Design the link between the shoulder and elbow of a robot that handles 12 kg at 1.51 m. It bolts to two reducer outputs on parallel axes 605 mm apart, whose faces lie in one plane. The shoulder's is 118 mm across with twelve M10 threads on a 96 mm circle, the elbow's 94 mm with nine M8 on 64 mm. Peak torques are 1500 and 610 N m, and deflection shows directly at the tool. The screws must be reached from the side away from the reducers. A 30 mm cable conduit runs up the link on that side, held on 60 × 44 mm plates centred 110 and 494 mm above the shoulder axis, each with M5 screws at ±22 across and ±14 mm along. Within the turret the shoulder end has a radius of 112 mm to turn in. The arm works in coolant splash, and 400 are needed a year.

Stiffness decides the material: ductile iron bends less than half as far as aluminium of the same section. Sand casting round a core makes the link a hollow box with 8 mm walls, which resists the twist of a load that hangs to one side.

Each hub has a 3 mm deep pilot and a web for the screws, 13 mm thick at the shoulder and 16 mm at the elbow. Friction carries the torque: 12 × 38 kN × 0.15 × 0.048 m = 3280 N m at the shoulder, against 1500.

The outer face opens into a pocket round each hub. The pockets give access to the screws and let the conduit run inside the box, past milled pads for its plates. Two 56 mm holes in the inner face support the core and stay open. Seen from the side, the arm narrows to about 108 mm; seen from the front, it bows outward.

Both hubs are cut in one clamping, which keeps the axes parallel.

The model, in CadQuery:

```python
"""Lower arm."""

import math
import cadquery as cq

ARM_LENGTH = 605  # J2 to J3
DRAFT = 1.2
STOCK = 2.5  # left on cast faces that are machined
LEAD = 0.6  # lead-in chamfer
DRILL_POINT = 118
PITCH = {5: 0.8}
CLEAR = {8: 9, 10: 11}
ZERO_D, ZERO_GUIDE, ZERO_WAY = 3, 12, 5  # at each axis's zero one gauge pin, with a diamond tip, passes a reamed hole in one link into one in the other
J2_ZERO = (98.5, 60)
J3_ZERO = (76, 235)
REDUCERS = {2: (118, 96, 12, 10), 3: (94, 64, 9, 8)}  # output: diameter, pitch circle, screws, their size
FACE_CORD, GROOVE_W, FACE_SQUEEZE = 2, 2.7, 0.45  # O-rings under faces
HUB_RING = 22
DOWEL_SHANK = 6
DOWELS = {2: (35, 15), 3: (38.5, 20)}  # radius, angle
PILOT_DEPTH = 3
HUB_Y = -60  # its face on the J2 and J3 outputs
ARM_BOW = [(-95, 56, 96), (0, 56, 104), (95, 57.5, 124), (190, 72, 146), (310, 82, 157), (430, 83, 151), (530, 62, 134), (605, 56, 119), (680, 56, 104)]
ARM_SIDE = [(10, 87), (100, 71), (190, 61), (310, 56), (430, 54), (520, 60), (598, 68)]
ARM_WALL, ARM_RIM = 8, 10
POCKET_ENDS = (170, 458)
CORE_HOLES, CORE_HOLE_D = (198, 450), 56
ARM_STOP_X, ARM_STOP_AT, ARM_STOP = 74, (-71, 132), (8, 15, 3)  # on the front edge; meets the turret once the forward buffer of J2 is pressed in
INDEX_LUG_X, INDEX_LUG_AT, INDEX_LUG = -68, (-64, 549), (2, 6, 1.5)  # on the rear edge, under the elbow's barrel
J2_FLOOR, J2_SCREW_Y, J3_SCREW_Y = -88, -76, -79
HUB_CAPS = {2: 122, 3: 86}  # diameter
CAP_SCREW = 6
CLAMP_ZS = (110, 494)
CLAMP_Y = -89
CLAMP_PLATE = (60, 44)
CLAMP_SCREWS = (22, 14)
CLIPS, CLIP_SCREWS = [(190, -149), (436, -154)], 16  # hose clips on the outer face: along the arm, seat
CLAMP_SEAT, CLIP_SEAT = (CLAMP_PLATE[0] / 2 + 2, CLAMP_PLATE[1] / 2 + 2, 10), (CLIP_SCREWS + 13, 13, 12)


def right(y, x=0, z=0):
    """A face that looks to the robot's right; a point on it reads (x, z)."""
    return cq.Workplane("XZ", origin=(x, y, z))


def left(y, x=0, z=0):
    """A face that looks to the robot's left; a point on it reads (x, -z)."""
    return cq.Workplane(cq.Plane((x, y, z), (1, 0, 0), (0, 1, 0)))


def front(x, y=0, z=0):
    """A face that looks forward; a point on it reads (y, z)."""
    return cq.Workplane("YZ", origin=(x, y, z))


def rear(x, y=0, z=0):
    """A face that looks back; a point on it reads (-y, z)."""
    return cq.Workplane(cq.Plane((x, y, z), (0, -1, 0), (-1, 0, 0)))


def polar(r, angle):
    return r * math.cos(math.radians(angle)), r * math.sin(math.radians(angle))


def corners(x, y):
    return [(x, y), (-x, y), (-x, -y), (x, -y)]


def taper(length, angle=DRAFT):
    return length * math.tan(math.radians(angle))


def oblong(x, y, r):
    return cq.Sketch().rect(2 * x, 2 * y).vertices().fillet(r)


def pad(seat, size, length, angle=DRAFT):
    """An oblong raised from its seat, with draft."""
    far = oblong(*[s - taper(length, angle) for s in size])
    return seat.placeSketch(oblong(*size), far.moved(cq.Location((0, 0, length)))).loft(ruled=True)


def turned(profile, x=0, z=0):
    """A profile (radius, y) swung about an axis across the arm."""
    return cq.Workplane("XY", origin=(x, 0, z)).polyline(profile).close().revolve(360, (0, 0, 0), (0, 1, 0))


def tapped(y, points, d, depth):
    """A thread stands at its major diameter, over its tapping drill."""
    thread = right(y).pushPoints(points).circle(d / 2).extrude(-depth)
    drill = right(y).pushPoints(points).circle((d - PITCH[d]) / 2).extrude(-depth - 2 * PITCH[d])
    return thread.union(drill)


def arm_side(inset=0):
    """The arm seen from the side: two hubs and a waist."""
    flank = [(half - inset, z) for z, half in ARM_SIDE]
    other = [(-x, z) for x, z in flank]
    low, high = math.hypot(*ARM_SIDE[0]) - inset, math.hypot(ARM_SIDE[-1][1], ARM_LENGTH - ARM_SIDE[-1][0]) - inset
    (x0, z0), (x1, z1) = flank[0], flank[-1]
    return (
        right(-40)
        .spline(flank, tangents=[(-z0, x0), (ARM_LENGTH - z1, x1)])
        .threePointArc((0, ARM_LENGTH + high), other[-1])
        .spline(other, tangents=[(z0, x0), (z1 - ARM_LENGTH, x1)])
        .moveTo(*other[0])
        .threePointArc((0, -low), flank[0])
        .wire()
        .extrude(140)
    )


def arm_bow(inset=0):
    """The arm seen from the front, drawn out to both sides with draft."""
    def wire(x):
        lean = inset + taper(abs(x), 1)
        inner = [cq.Vector(x, -a - lean, z) for z, a, _ in ARM_BOW]
        outer = [cq.Vector(x, -b + lean, z) for z, _, b in ARM_BOW]
        along = [z for z, _, _ in ARM_BOW]
        return cq.Wire.assembleEdges([
            cq.Edge.makeSpline(inner, parameters=along),
            cq.Edge.makeLine(inner[-1], outer[-1]),
            cq.Edge.makeSpline(outer, parameters=along),
            cq.Edge.makeLine(outer[0], inner[0]),
        ])

    return cq.Workplane(obj=cq.Solid.makeLoft([wire(-100), wire(0), wire(100)], True))


def arm_body():
    body = arm_side().intersect(arm_bow())
    body = (
        body.faces().filter(lambda f: abs(f.normalAt().y) < 0.01)
        .edges().filter(lambda e: e.Length() > 75)
        .fillet(5)
    )
    for z, y in CLIPS:
        body = body.union(pad(right(y + 12, 0, z), (CLIP_SCREWS + 12, 12, 11.5), 12 + STOCK, 8))
    body = body.union(pad(front(0, *ARM_STOP_AT), ARM_STOP, ARM_STOP_X, 1.5))
    # boss on the hub
    body = body.union(cq.Workplane(obj=cq.Solid.makeCone(14, 14 - taper(25, 6), 25, cq.Vector(-70, -78, -16), cq.Vector(-1, 0, 0))))
    return body.union(pad(rear(INDEX_LUG_X + 14, *INDEX_LUG_AT), INDEX_LUG, 14))


def arm_pocket(y, hub, r, end, half, tip):
    """A pocket in the outer face: round about the hub, and drawn to a blunt point along the arm."""
    way, reach = math.copysign(1, end - hub), abs(end - hub)
    shoulder = hub + way * 0.62 * reach
    return (
        right(y)
        .moveTo(r, hub)
        .threePointArc((0, hub - way * r), (-r, hub))
        .spline(
            [(-half, shoulder), (-tip, end - way * 19), (0, end), (tip, end - way * 19), (half, shoulder), (r, hub)],
            tangents=[(0, way), (0, -way)],
            includeCurrent=True,
        )
        .close()
        .extrude(110)
    )


def arm_room():
    """The cable way through the arm, its two pockets and the core holes."""
    room = arm_side(ARM_WALL).intersect(arm_bow(ARM_WALL))
    room = room.intersect(right(-40, 0, ARM_LENGTH / 2 + 12).placeSketch(oblong(80, 205, 20)).extrude(140))
    room = room.union(arm_pocket(J2_FLOOR, 0, ARM_SIDE[0][1] - ARM_RIM, POCKET_ENDS[0], 54, 36))
    room = room.union(arm_pocket(J3_SCREW_Y - STOCK, ARM_LENGTH, ARM_SIDE[-1][1] - ARM_RIM, POCKET_ENDS[1], 48, 36))
    for z in CLAMP_ZS:
        room = room.cut(pad(left(CLAMP_Y - STOCK, 0, z), (CLAMP_SCREWS[0] + 8, CLAMP_SCREWS[1] + 8, 7), 30, -3))
    for z in CORE_HOLES:
        room = room.union(left(-105, 0, z).circle(CORE_HOLE_D / 2).extrude(65))
    return room


arm = arm_body().cut(arm_room())
arm = arm.cut(left(HUB_Y).rect(400, 1600).extrude(100))

# seats and screws of the clamps and hose clips
for z in CLAMP_ZS:
    arm = arm.cut(right(CLAMP_Y, 0, z).placeSketch(oblong(*CLAMP_SEAT)).extrude(60))
    arm = arm.cut(tapped(CLAMP_Y, [(x, z + dz) for x, dz in corners(*CLAMP_SCREWS)], 5, 9))
for z, y in CLIPS:
    arm = arm.cut(right(y, 0, z).placeSketch(oblong(*CLIP_SEAT)).extrude(10))
    arm = arm.cut(tapped(y, [(-CLIP_SCREWS, z), (CLIP_SCREWS, z)], 5, 14))

# room for the screw heads and hub caps
arm = arm.cut(right(J2_FLOOR - 1).circle((HUB_CAPS[2] + 1) / 2).extrude(J2_FLOOR - 1 - J2_SCREW_Y))
arm = arm.cut(right(J3_SCREW_Y - 2 * STOCK, 0, ARM_LENGTH).circle((HUB_CAPS[3] + 2) / 2).extrude(-2 * STOCK))

# each hub on its reducer's output
out_y = HUB_Y - PILOT_DEPTH
for axis, z, screw_y in ((2, 0, J2_SCREW_Y), (3, ARM_LENGTH, J3_SCREW_Y)):
    out, out_pcd, out_count, out_screw = REDUCERS[axis]
    ring, groove_y = HUB_RING / 2, out_y - (FACE_CORD - FACE_SQUEEZE)
    arm = arm.cut(turned([
        (0, HUB_Y), (out / 2 + LEAD, HUB_Y), (out / 2, HUB_Y - LEAD), (out / 2, out_y),
        (ring + GROOVE_W, out_y), (ring + GROOVE_W, groove_y), (ring, groove_y), (ring, out_y), (0, out_y),
    ], z=z))
    depth = out_y - screw_y + 2
    arm = arm.cut(left(out_y, 0, z).polarArray(out_pcd / 2, 0, 360, out_count).circle(CLEAR[out_screw] / 2).extrude(-depth))
    arm = arm.cut(left(out_y, 0, z).circle(CAP_SCREW / 2).extrude(-depth))  # the hole of each hub cap's screw is the grease outlet
    arm = arm.cut(left(out_y, 0, z).pushPoints([polar(*DOWELS[axis])]).circle(DOWEL_SHANK / 2).extrude(-depth))

# through a thick wall, from the face that the pin enters: a wider way, then the reamed guide
guide_y = HUB_Y - ZERO_GUIDE
for zero, hub, floor in ((J2_ZERO, 0, J2_FLOOR), (J3_ZERO, ARM_LENGTH, J3_SCREW_Y - STOCK)):
    x, dz = polar(*zero)
    arm = arm.cut(turned([
        (0, floor - 1), (ZERO_WAY / 2, floor - 1), (ZERO_WAY / 2, guide_y),
        (ZERO_D / 2, guide_y + taper((ZERO_WAY - ZERO_D) / 2, 90 - DRILL_POINT / 2)),
        (ZERO_D / 2, HUB_Y + 2), (0, HUB_Y + 2),
    ], x, hub + dz))

result = arm
```
